A satellite receiver of 32 g stands on a thin mast at the nose of a drone. Your part holds the mast to the frame.

The mast is aluminium tube, 10 x 1 mm. Its lower end is at z = 40 and the receiver sits on its top, at z = 179. The frame offers a vertical face, 20 mm wide and 40 mm high from z = 0, which stands 8 mm behind the mast's axis. It has four M3 threads at y = ±6.5 and z = 6 and 32, with y = 0 in line with the mast.

A 3 mm lead comes out of an 8 mm hole in that face at z = 18.5 and has to turn up inside the mast. The rotors' imbalance shakes the frame at up to 105 Hz, and the mast must ring well above that. Rain and crop spray reach it. 200 a year.

Stiffness decides this part: the less mast stands free, the higher it rings. A seat 28 mm deep leaves 111 mm free. To the receiver's centre, 3 x 71,000 x 290 / 117³ gives 39 N/mm, and with 34 g that is about 170 Hz if the foot is rigid, clear of 105 Hz.

So the foot is a solid block of 6061, 16 x 20 mm and 68 mm high. It is sawn from flat bar and only drilled, which suits 200 a year.

The seat is 10.2 mm across, for a glued mast. Below it a 6.5 mm bore runs down to meet an 8 mm hole from the back at z = 18.5. That hole stops 4 mm short of the front, so rain can't enter there. The lead turns up where the two meet. Four 3.4 mm holes pass the M3 screws, 26 mm apart in height, above and below the lead's way.

Left as bare metal on metal, the joint at the back would let rain and spray creep into the lead's hole and on into the frame. So before the foot is screwed on, its back gets a 2 mm bead of silicone all round the 8 mm hole, neutral-cure so that it doesn't corrode the aluminium. The screws are tightened while the bead is wet: it spreads to a thin film, and the joint stays stiff. A foot that has been off gets a new bead.

The part in build123d (millimetres):

```python
"""Mast foot. It stands on z = 0, level with the lower edge of the frame's face. The receiver's lead comes in from behind and turns up into the mast. A bead of silicone round the lead's hole seals the back to the frame."""

from build123d import *

ARM_Z = 425
CLEAR = {2.5: 2.9, 3: 3.4, 4: 4.5, 6: 6.6}
DRILL_POINT = 118
BLOCK = 40
PLATE_T = 2
LOWER_Z = ARM_Z - BLOCK / 2 - PLATE_T
FLOOR_Z = LOWER_Z + PLATE_T
MAST_D = 10
MAST_Z = 445
FOOT_W, FOOT_T, FOOT_SEAT, FOOT_WAY, FOOT_BORE, FOOT_Z = 20, 16, 28, 8, 6.5, 421
FOOT_H = MAST_Z + FOOT_SEAT - FLOOR_Z
FOOT_SCREWS = [(y, z) for y in (-6.5, 6.5) for z in (6, 32)]
BASED = (Align.CENTER, Align.CENTER, Align.MIN)
MAST_SEAT_D, FOOT_WAY_L, FOOT_WAY_Z = MAST_D + 0.2, FOOT_T - 4, FOOT_Z + 2.5 - FLOOR_Z

with BuildPart() as foot:
    Box(FOOT_T, FOOT_W, FOOT_H, align=BASED)
    with Locations((0, 0, FOOT_H)):
        Hole(MAST_SEAT_D / 2, FOOT_SEAT)
    with Locations((0, 0, FOOT_H - FOOT_SEAT)):
        CounterSinkHole(FOOT_BORE / 2, MAST_SEAT_D / 2, FOOT_H - FOOT_SEAT - FOOT_WAY_Z, counter_sink_angle=DRILL_POINT)
    with BuildSketch(Plane.YZ.offset(-FOOT_T / 2)):
        with Locations((0, FOOT_WAY_Z)):
            Circle(FOOT_WAY / 2)
    extrude(amount=FOOT_WAY_L, mode=Mode.SUBTRACT)
    with BuildSketch(Plane.YZ):
        with Locations(*FOOT_SCREWS):
            Circle(CLEAR[3] / 2)
    extrude(amount=FOOT_T, both=True, mode=Mode.SUBTRACT)

result = foot.part
```
